- Three wires leave a metal servo case here. The part guards them from the edges, keeps dust out and stops tugs from reaching the solder joints.
- Wires: Ø1.2 each, side by side at 1.25 mm pitch.
- Datum: the wires' centre line at the case's outer face, x outward.
- Opening: 5 wide x 2.6 high, centred on the datum, through a wall from x -1.6 to 0. It is split across its height, and the lower half closes last. Inside x -0.75 the wall is missing from 0.8 to 1.7 below the wires' centre line, to make room for the board's edge.
- Inside, a circuit board leaves a gap 6.8 wide and 0.95 deep behind the wall.
- Outside, the lead bends away sideways within a few millimetres.
- Grease and carpet dust, 5 to 35 °C.
- 3,000 a year.

Grease and repeated bending point to NBR, compression moulded between two mould halves round a core pin that forms the wire passage.

The passage is one slot, 3.7 x 1.2, which fits the three wires side by side. The neck is 5 wide but 2.9 high in a 2.6 opening, so closing the case squeezes it by 0.3 mm onto the wires, but only over the outer 0.75 mm of the wall. Further in, the floor is 1.7 below the centre line and the neck reaches down only 1.45. Whether this short grip keeps tugs off the solder joints is still to be tried, by pulling the wires in the first mouldings.

A flange on each side of the wall, 6.2 x 3.6 x 0.8, holds it against pull and push. The flanges overlap the opening by 0.6 mm at the sides and 0.5 mm above and below, except where the wall is missing inside: there the inner one meets only 0.1 mm of wall below, and its sides bear only from 0.8 below the centre line upward. Against pull it rests on its top and sides. The inner one fits the 0.95 mm gap beside the board.

Outside, a nose 2.2 long tapers by 5° a side, so the wires don't bend right at the metal edge.

The model, in CadQuery:

```python
"""Grommet. Along X from the inner flange; its neck lies in the notches of both case halves."""

import cadquery as cq

CASE_L = 41
ROOM_L = 37.8
NOTCH_W = 5
NOTCH_H = 2.6
GROMMET_SQUEEZE = 0.3  # the bottom cover squeezes the neck onto the lead
FLANGE_W, FLANGE_H, FLANGE_T, NOSE_L = 6.2, 3.6, 0.8, 2.2
WIRE_D, WIRE_PITCH = 1.2, 1.25
GROMMET_X = ROOM_L / 2 - FLANGE_T


def lead_way(length):
    return cq.Workplane("YZ").slot2D(2 * WIRE_PITCH + WIRE_D, WIRE_D).extrude(length)


collar = CASE_L / 2 - GROMMET_X

flange = (
    cq.Workplane("YZ")
    .placeSketch(cq.Sketch().rect(FLANGE_W, FLANGE_H).vertices().fillet(0.5))
    .extrude(FLANGE_T)
)
neck = cq.Workplane("YZ").rect(NOTCH_W, NOTCH_H + GROMMET_SQUEEZE).extrude(collar)
nose = (
    cq.Workplane("YZ")
    .workplane(offset=collar + FLANGE_T)
    .placeSketch(cq.Sketch().rect(NOTCH_W + 0.6, NOTCH_H + 0.4).vertices().fillet(1.2))
    .extrude(NOSE_L, taper=5)
)

grommet = (
    neck.union(flange)
    .union(flange.translate((collar, 0, 0)))
    .union(nose)
    .cut(lead_way(collar + FLANGE_T + NOSE_L))
)

result = grommet
```
